- Holds a dummy solar panel at a slant on the side of a rover model. Two brackets share one panel.
- Datum: wall's outer face, at the middle of a 3 × 3 mm hole through the 3 mm wall. A level slot through the wall passes behind the bracket, from 3.5 to 4.9 mm below the datum.
- The panel is 3 mm thick and 10 mm long down its slope. Its inner face starts at the wall, 4.5 mm above the datum, and falls outwards at 60° to the horizontal.
- The panel has a 3 × 3 mm hole, 5 mm down the slope, square to its face.
- A hand may press the panel square to its face: 12.5 N for each bracket.
- It should hardly show beyond the panel's lower edge.
- Builder's fingers only, no glue; kept in dry rooms.
- 80,000 a year, four to a model.

The push decides the shape. Square to the panel at its hole, it runs inwards and down and meets the wall 1.3 mm below the datum. If the bracket's back edge covers that point, the load goes straight into the wall and doesn't pry the joint. The back edge therefore runs from 4.8 mm below the datum to 4.5 mm above. Its lowest 1.3 mm lies over the slot and bears on nothing, but the wall reaches down to 3.5 mm below the datum, 2.2 mm past the load.

From there the piece is a small wedge. Its slanting edge supports 9.7 of the panel's 10 mm, and it stands 4.85 mm out from the wall at the toe.

One tab enters the wall and one the panel. Each is 3.1 mm wide in a 3.0 mm hole, 3 mm long to end flush, slit almost to its root and rounded at the tip. Cut by laser from 3 mm birch plywood, the bracket needs no second step.

The part in CadQuery (millimetres):

```python
"""Panel bracket. x runs out from the wall's face and y up from the ground under the model; the datum is at (0, 45.5, 1.5)."""

import cadquery as cq

T = 3.0  # sanded three-ply, gauged for each batch
KERF = 0.15  # a slit is one pass of the beam; measured for each batch, because it sets every press fit
GRIP = 0.1  # a tab is this much wider than its notch or hole
TAB = 3.0
TIP_R = 0.7
PANEL_SIZE = (24.4, 10.0)
PANEL_TILT = 30
PANEL_TOP = 50.0
BRACKET_Z, BRACKET_FOOT = 45.5, 40.7


def tab(width=TAB, length=T, split=T - KERF):
    """A tab that rises along +y from the origin: rounded tips lead it in, and a slit lets it give."""
    slit = (
        cq.Workplane("XY")
        .center(0, length + (1 - split) / 2)
        .slot2D(split + 1 + KERF, KERF, 90)
        .extrude(T)
    )
    return (
        cq.Workplane("XY")
        .box(width + GRIP, length, T, centered=(True, False, False))
        .edges("|Z and >Y")
        .fillet(TIP_R)
        .cut(slit)
    )


slope = cq.Location((0, PANEL_TOP, 0), (0, 0, 1), PANEL_TILT - 90)
toe_x, toe_y, _ = (slope * cq.Location((PANEL_SIZE[1] - 0.3, 0, 0))).toTuple()[0]

part = (
    cq.Workplane("XY")
    .polyline([(0, BRACKET_FOOT), (toe_x - 1, BRACKET_FOOT), (toe_x, toe_y), (0, PANEL_TOP)])
    .close()
    .extrude(T)
)
for place in (
    cq.Location((0, BRACKET_Z, 0), (0, 0, 1), 90),
    slope * cq.Location((PANEL_SIZE[1] / 2, 0, 0)),
):
    part = part.union(cq.Workplane(obj=tab().val().moved(place)))

result = part
```
